An electric boat drive hangs its motor on a tubular column that steers and slides up 150 mm for shallow water. Measure from the column's lower end.

- Motor socket: 25 mm bore, 44 mm deep. Epoxy bonds the column into it and keeps the water out. An M5 screw enters from astern at 26 mm; its tip stops 10.5 mm from the axis.
- Steering sleeve: 25 mm bore, from 269 to 439 mm. At 422 mm an M5 guide screw enters from astern, its tip 11 mm from the axis. It keeps the motor aligned and ends the upward travel.
- A 25 mm split clamp sits above, and a rubber ring on it ends at 480 mm. A dropped column may squeeze the ring by 5 mm.
- A stop washer and an M20 × 1.5 cable gland close the top.

A 13 mm cable runs inside, which must stay dry. A rock can push with 290 N, or 440 N if the kick-up lock has run dry, 156 mm below the lower end. Salt water; 40 a year.

The rock's push settles the section. I take 6061-T6, 24.9 mm outside for 0.1 mm of running clearance, with a 17 mm bore for the cable. The length is 480 mm, so the stop washer lands on the rubber ring.

A keyway for the guide screw, 5.2 mm wide, 1.8 mm deep and 160 mm long, allows 150 mm of lift and 5 mm of squeeze. It is blind and leaves 2.1 mm of wall, so the bore stays dry. Its lower end lies at the sleeve's mouth, the worst place: 290 N × 425 mm = 123 N m on 1,077 mm³ gives about 114 MPa, under half of yield, and 440 N gives 174 MPa, still below it.

The seat for the socket screw is blind too, 1.95 mm deep. The top is tapped M20 × 1.5 for 14 mm, which leaves a 2.4 mm wall outside the thread.

The column is turned, then ground so that it slides and clamps evenly, milled, and hard-anodised against wear and salt.

The model, in build123d:

```python
"""Column. Keyway and socket screw's seat are blind, so the bore stays dry; the top is tapped M20 x 1.5 for the cable gland."""

from build123d import *

PIVOT_Z = 523
BLOCK_TOP = 42
BUSH_FLANGE_T = 2
SLEEVE_HEAD_H = 22
COLLAR_H = 16
BUFFER_T = 8
BUFFER_GIVE = 5
GEAR_W = 10
GEAR_HUB_H = 13
COLUMN_D, COLUMN_BORE = 25, 17
DEPTH_RANGE, KEYWAY_W, KEYWAY_DEPTH, GLAND_TAP = (0, 150), 5.2, 1.8, 14
RUN = 0.1
SHAFT_Z = 120
SOCKET_D = 37
SOCKET_FLOOR = 36
SOCKET_SCREW = 62
SOCKET_SCREW_L = 8
GLAND_D = 20
SLEEVE_SEAT = BLOCK_TOP + BUSH_FLANGE_T
GEAR_Z = SLEEVE_SEAT + SLEEVE_HEAD_H
GEAR_TOP = GEAR_Z + GEAR_W
COLLAR_Z = GEAR_TOP + GEAR_HUB_H
BUFFER_Z = COLLAR_Z + COLLAR_H
KEY_Z = SLEEVE_SEAT + SLEEVE_HEAD_H / 2
COLUMN_FOOT, COLUMN_TOP = SHAFT_Z + SOCKET_FLOOR, PIVOT_Z + BUFFER_Z + BUFFER_T
COLUMN_L = COLUMN_TOP - COLUMN_FOOT
KEYWAY_L = DEPTH_RANGE[1] - DEPTH_RANGE[0] + 5 + BUFFER_GIVE
KEYWAY_AT = PIVOT_Z + KEY_Z - COLUMN_FOOT + (BUFFER_GIVE - sum(DEPTH_RANGE)) / 2
SOCKET_SCREW_TIP = SOCKET_D / 2 - SOCKET_SCREW_L


def turned(*outline):
    """A body of revolution about Z, from corners (diameter, z)."""
    with BuildPart() as body:
        with BuildSketch(Plane.XZ):
            Polygon(*[(d / 2, z) for d, z in outline], align=None)
        revolve(axis=Axis.Z)
    return body.part


def facing(origin, way):
    """A place whose Z points this way."""
    return Plane(origin, z_dir=way).location


def keyway():
    with BuildSketch(Plane.ZY.offset((COLUMN_D - RUN) / 2 - KEYWAY_DEPTH)) as slot:
        with Locations((KEYWAY_AT, 0)):
            SlotOverall(KEYWAY_L, KEYWAY_W)
    return slot.sketch


d = COLUMN_D - RUN
with BuildPart() as column:
    add(turned((COLUMN_BORE, 0), (d - 1, 0), (d, 0.5), (d, COLUMN_L - 0.5), (d - 1, COLUMN_L), (GLAND_D, COLUMN_L), (GLAND_D, COLUMN_L - GLAND_TAP),
               (18.5, COLUMN_L - GLAND_TAP), (18.5, COLUMN_L - GLAND_TAP - 5), (COLUMN_BORE, COLUMN_L - GLAND_TAP - 5.45)))
    extrude(keyway(), amount=5, mode=Mode.SUBTRACT)
    with Locations(facing((-d / 2, 0, SOCKET_SCREW - SOCKET_FLOOR), (-1, 0, 0))):
        Hole(KEYWAY_W / 2, d / 2 - SOCKET_SCREW_TIP)

result = column.part
```
